Each press of a pipette's dosing lever drives a rack down through this link, which hangs on a 2 mm pin between two lever legs 11 mm apart and swings some 30° against them. Measured from the pin, it meets the rack's sawteeth (0.5 mm pitch, 0.3 deep, 4.4 wide) 5.1 mm behind and 13.4 below, slips back over them, and otherwise slides on a 4.2 mm wide leaf that hides them; a torsion spring round the pin, 3.9 mm inside and 2.7 long, presses it toward the rack. When too little liquid is left the leaf sinks from 3.3 to 4.4 mm behind, and the link must land on two ledges, 2.4 to 4.2 mm either side of the middle, whose front edges lie 3.2 mm behind and 15.1 below the resting pin and which rise 9° to the rear; it carries up to 62 N; 20,000 a year.

With 62 N on teeth only 0.3 mm deep, the material has to be stiff and mould sharply: PPS-GF40, injection moulded on its side. One side core forms all the teeth, so no parting line crosses them.

- Three teeth share the load: 62 / (3 × 0.5 × 4) = 10 MPa in shear. Their lower flanks are steep and drive; the upper ones slope and slip back.
- The lower end widens to 8.2 mm. These lugs overlap each ledge by 1.7 mm across and, at the smallest dose, about 0.75 mm in depth: 62 / (2 × 1.7 × 0.75) = 24 MPa. Their soles are slanted to land flat on the 9° ledges.
- Above the teeth the flank slopes by 20°, so that the pawl rides back over the leaf's edge.
- A sleeve 3.7 mm across and 10.8 long centres it between the legs with 0.1 mm a side, and carries the spring.

CAD program (OpenSCAD, mm):

```openscad
// Pawl. Drawn as it lies in the rack; its teeth share the load. The lugs beside them take the thumb's force in the last-step lock.

$fn = 96;

PIN_FREE = 2.1;
PITCH = 0.5;
TOOTH = 0.3;
PIVOT_Y = 8;
PIVOT_Z = 128.5;
SWING = 30;
PAWL_ARM = 15.8;
LEG_X = [5.5, 8.2];
PAWL_NOSE = [5.1, -13.4];
PAWL_TEETH = 3;
PAWL_BACK = 20;
PAWL_W = 4;
PAWL_EYE = 4.6;
PAWL_SLEEVE = 3.7;
LUG_CORNER = [0.5, -6.2];
LUG_LAND = 0.7;
CATCH_X = [2.4, 4.2];
CATCH_RAKE = 9;
COVER_Y = [-4, 2.6];
LEAF_KNEE = 136;
LEAF_BEND = 4;

function polar(r, angle, centre = [0, 0]) = centre + r * [cos(angle), sin(angle)];

PAWL = polar(PAWL_ARM, 180 - SWING / 2, [PIVOT_Y, PIVOT_Z]);
PAWL_Y = PAWL[0];
PAWL_Z = PAWL[1];
PAWL_L = norm(PAWL_NOSE);
LEAF_SUNK = (LEAF_KNEE - PAWL_Z - PAWL_NOSE[1]) * tan(LEAF_BEND);
PAWL_TILT = asin((COVER_Y[0] + LEAF_SUNK - PAWL_Y) / PAWL_L) - asin(PAWL_NOSE[0] / PAWL_L);
LUG = [PAWL_NOSE[0] - TOOTH, PAWL_NOSE[1] - (PAWL_TEETH - 1) * PITCH];

module cross_bar(y, z, d, x0, x1) {
    translate([x0, y, z])
        rotate([90, 0, 90])
            cylinder(d = d, h = x1 - x0);
}

// Extrudes a profile drawn in (y, z) to both sides of the middle plane.
module slab(width) {
    rotate([90, 0, 90])
        linear_extrude(height = width, center = true)
            children();
}

tip = PAWL_NOSE[0];
top = PAWL_NOSE[1];
root = LUG[0];
sole = LUG[1];
front = LUG_CORNER[0];
shoulder = LUG_CORNER[1];
teeth = [
    for (k = [0 : PAWL_TEETH - 1])
        each [[tip, sole + k * PITCH], [root, sole + (k + 1) * PITCH]]
];
back = root - 1.6;
rise = (root - back) * tan(PAWL_BACK);
heel = sole - (root - back) * tan(CATCH_RAKE - PAWL_TILT);
foot = [[front, heel + 1], [front + 1, heel], [back, heel], LUG];

difference() {
    union() {
        slab(PAWL_W) {
            polygon(concat(
                [[-1.8, 0]],
                foot,
                teeth,
                [[back, top + PITCH + rise], [back - 0.4, shoulder], [1.8, 0]]
            ));
            circle(d = PAWL_EYE);
        }
        slab(2 * (CATCH_X[1] - 0.1))
            polygon(concat(
                [LUG_CORNER],
                foot,
                [
                    [root, sole + LUG_LAND],
                    [back, sole + LUG_LAND + rise],
                    [back, top + PITCH + rise],
                    [back - 0.4, shoulder]
                ]
            ));
        cross_bar(0, 0, PAWL_SLEEVE, 0.1 - LEG_X[0], LEG_X[0] - 0.1);  // centres it between the legs, and carries its spring
    }
    cross_bar(0, 0, PIN_FREE, -6, 6);
}
```
